This is the middle body of a 100 mm square servo motor; it holds the stator, carries off about 130 W and passes 18 Nm to the front flange. From its front face: a flange register, 91.9 mm across and 6.5 long, with an O-ring; the steel stator, 92.1 across, from 34 to 94 mm; then winding ends and an 87 mm board; and at 117 mm the rear housing, whose register is 89.9 across and 6.5 long, also with an O-ring. Four M4 tie bolts run through at (±25, ±44), and a 6 mm pin enters from each end at (44, 25). M8 mounting screws on a 115 mm circle, at 45°, need room for their 13 mm heads. On the +y side, two 3 mm dowels at 44 and 56 mm reach in to 44 mm from the axis, and a rating plate's 2.5 mm rivets sit at 35 and 99 mm. The body reaches about 100 °C. 5,000 a year.

The section is the same all along, so I extrude it in 6063-T6, saw it to 117 mm and bore it. The profile gives the eight lobes and the notched corners. Their slanted floors lie 48.8 mm from the axis, which clears an M8 head on its 57.5 mm radius by 2.2 mm.

The front bore is 92 mm, a 0.1 mm shrink fit on the stator. That stretches the wall by 0.1 / 92, about 75 MPa on average. At 100 °C most of the fit is lost, so a groove 0.1 mm deep and 20 mm wide holds epoxy. Behind the stack the bore drops to 90 mm, and that step is the stator's stop, with a small relief before it.

Both mouths are flared to lead in the O-rings, and the front one also leads in the thin stator sheets. The tie bolts get 4.5 mm holes. The pin channels are 6.2 mm, so the pins clock the parts while the registers centre them.

The model, in CadQuery:

```python
"""Casing. Its front face is z = 0; a size that ends in _AT is a distance behind the motor's mounting face, which lies 10 mm before that."""

from math import radians, tan
import cadquery as cq

FRAME = 100
NOTCH, NOTCH_ROOT = 31, 38  # the corner notches: their walls, and where their slanted floor meets them
LOBE_R, NOTCH_R = 2, 0.8
CASING_AT = 10
HOUSING_AT = 127
CASING_L = HOUSING_AT - CASING_AT
FRONT_BORE = 92
REAR_BORE = 90
GROOVE_W = 2
MOUTH_L, MOUTH_FLARE = 1.2, 0.5
FRONT_FLARE = 0.7  # the casing's front mouth also leads in the stator's thin sheets
LOBE_NEAR = 25
LOBE_FAR = 44
LOBE_HOLE = 4.5
TIES = [(sx * LOBE_NEAR, sy * LOBE_FAR) for sy in (1, -1) for sx in (1, -1)]
COVER_SCREWS = [(y, x) for x, y in TIES]
PIN_CHANNEL = 6.2
RELIEF_DEPTH = 0.2
STACK_AT = 44
STACK_L = 60
STACK_END_AT = STACK_AT + STACK_L
BOND_AT, BOND_END_AT, BOND_DEPTH, BOND_RAMP = 72, 92, 0.1, 0.5
LOCK_D = 3
LOCK_L = 6
LOCK_FIT = 0.02
STOP_DOWEL_AT, GUIDE_DOWEL_AT = 54, 66
LOCKS_AT = (STOP_DOWEL_AT, GUIDE_DOWEL_AT)
PLATE_AT = 77
RIVET_PITCH = 64
RIVET_D = 2.5
RIVET_HOLE_L = 2.6
POINT = tan(radians(20)) / 2  # height of a 140 degree drill point for each mm of diameter


def drilled_hole(d, depth):
    """A blind hole from the origin down, with the drill's point."""
    return (
        cq.Workplane("XZ")
        .polyline([(0, 0), (d / 2, 0), (d / 2, -depth), (0, -depth - POINT * d)])
        .close()
        .revolve(360, (0, 0, 0), (0, 1, 0))
    )


def notched_body():
    """The square body, with its corners notched for the mounting bolts."""
    far = FRAME / 2 + 1
    notch = (
        cq.Workplane("XY")
        .polyline([(NOTCH, far), (NOTCH, NOTCH_ROOT), (NOTCH_ROOT, NOTCH), (far, NOTCH), (far, far)])
        .close()
        .extrude(CASING_L)
    )
    body = cq.Workplane("XY").rect(FRAME, FRAME).extrude(CASING_L)
    for angle in (0, 90, 180, 270):
        body = body.cut(notch.rotate((0, 0, 0), (0, 0, 1), angle))

    def is_root(edge):
        return max(abs(edge.Center().x), abs(edge.Center().y)) < NOTCH_ROOT + 1

    body = body.edges("|Z").filter(lambda e: not is_root(e)).fillet(LOBE_R)
    return body.edges("|Z").filter(is_root).fillet(NOTCH_R)


def bond_groove():
    """(radius, z) along the groove in the casing's bore that holds the stator's adhesive."""
    seat, start, end = FRONT_BORE / 2, BOND_AT - CASING_AT, BOND_END_AT - CASING_AT
    return (seat, start - BOND_RAMP), (seat + BOND_DEPTH, start), (seat + BOND_DEPTH, end), (seat, end + BOND_RAMP)


front, rear, shoulder = FRONT_BORE / 2, REAR_BORE / 2, STACK_END_AT - CASING_AT
bore = (
    cq.Workplane("XZ")
    .polyline([
        (0, 0),
        (front + FRONT_FLARE, 0),
        (front, MOUTH_L),
        *bond_groove(),
        (front, shoulder - GROOVE_W),
        (front + RELIEF_DEPTH, shoulder - GROOVE_W),
        (front + RELIEF_DEPTH, shoulder),
        (rear, shoulder),
        (rear, CASING_L - MOUTH_L),
        (rear + MOUTH_FLARE, CASING_L),
        (0, CASING_L),
    ])
    .close()
    .revolve(360, (0, 0, 0), (0, 1, 0))
)
casing = notched_body().cut(bore)

ties = cq.Workplane("XY").pushPoints(TIES).circle(LOBE_HOLE / 2).extrude(CASING_L)
cover_screws = cq.Workplane("XY").pushPoints(COVER_SCREWS).circle(PIN_CHANNEL / 2).extrude(CASING_L)
casing = casing.cut(ties).cut(cover_screws)

rivet_hole = drilled_hole(RIVET_D, RIVET_HOLE_L).rotate((0, 0, 0), (1, 0, 0), -90)
for side in (-1, 1):
    casing = casing.cut(rivet_hole.translate((0, FRAME / 2, PLATE_AT - CASING_AT + side * RIVET_PITCH / 2)))

locks = (
    cq.Workplane("XZ", origin=(0, FRAME / 2, 0))
    .pushPoints([(0, at - CASING_AT) for at in LOCKS_AT])
    .circle((LOCK_D - LOCK_FIT) / 2)
    .extrude(LOCK_L)
)
casing = casing.cut(locks)

result = casing
```
